- Locates one end of a finished LED light bar on a fixture plate, while screws are driven into it.
- Light bar: 25.8 wide, corner radii 4. It is lifted in and out by hand and must not be scratched.
- Datum: the line through two M5 threads in the fixture, 34 apart, centred on the bar. The bar's end lies 11.7 from this line.
- The fixture's edge is 14 behind the line; the next bar's centre is 57 to the side.
- The driver's nozzle works from above and needs low surroundings: nothing more than 10 above the fixture.
- Loads: 25 N along the bar when the table starts hard; 7 N sideways from the driver's torque.
- Volume: 3,600 a year.

The bar should drop in easily yet not turn with the screw, so two fingers take its end between them. The slot is 26 mm wide, 0.2 more than the bar, and its end wall stands 0.2 mm from the bar's end. Its 3 mm inner radii stay inside the bar's 4 mm corners. The fingers reach 9.8 mm along the bar; past its round corners, 5.8 mm of straight side lies between them.

The 5.5 mm screw holes let a block shift 0.25 mm each way on its M5 screws, which is more than the gap at the bar's end. So the blocks at both ends are set with a bar between them and a 0.2 mm shim at each end, and only then screwed tight.

Phenolic laminate is softer than metal and its flat faces do not mark the bar. The slot's upper edges could: left square, with only 0.1 mm a side, they would catch a bar put in by hand. So the slot has a 1 mm chamfer at 45° along its upper edge, cut in the same clamping as the rest. Its mouth is 28 mm wide, and a bar held up to 1.1 mm to one side still slides in. The laminate is stiff enough here: each finger is 11 mm wide, 10 at the top of the chamfer, and 8 high for a side load of 7 N.

At 48 mm wide, the blocks stand 9 mm apart on neighbouring bars. Counterbores 4.5 mm deep leave 3.5 mm of laminate under the M5 heads, which stand 0.5 mm proud and still within the 10 mm.

For 3,600 a year of so plain a shape, milling from sheet needs no mould. Outline and counterbores are cut in one clamping.

The model, in CadQuery:

```python
"""Locating block. Its two fingers point to +y and take the end of a workpiece between them."""

import cadquery as cq

SIDES = (-1, 1)
CLEAR = {2: 2.4, 3: 3.4, 4: 4.5, 5: 5.5, 6: 6.6, 8: 9}
SEAT = {3: 6, 4: 7.5, 5: 9.5, 6: 11}
NEST_SCREW_X = 17
NEST_H = 8
NEST_LEAD_IN = 1  # chamfer along the slot's upper edge, so that a bar put in by hand doesn't catch


def area(u, v, radius):
    """A block of the nest's height between two values on each axis, with rounded upright edges."""
    return (
        cq.Workplane("XY")
        .center(sum(u) / 2, sum(v) / 2)
        .rect(u[1] - u[0], v[1] - v[0])
        .extrude(NEST_H)
        .edges("|Z")
        .fillet(radius)
    )


nest = area((-24, 24), (-7.5, 21.5), 2).cut(area((-13, 13), (11.5, 30), 3))

slot_edges = cq.selectors.BoxSelector((-14, 0, NEST_H - 0.1), (14, 22, NEST_H + 0.1))
nest = nest.edges(slot_edges).chamfer(NEST_LEAD_IN)

nest = (
    nest.faces(">Z")
    .workplane(origin=(0, 0, NEST_H))
    .pushPoints([(s * NEST_SCREW_X, 0) for s in SIDES])
    .cboreHole(CLEAR[5], SEAT[5], 4.5)
)

result = nest
```
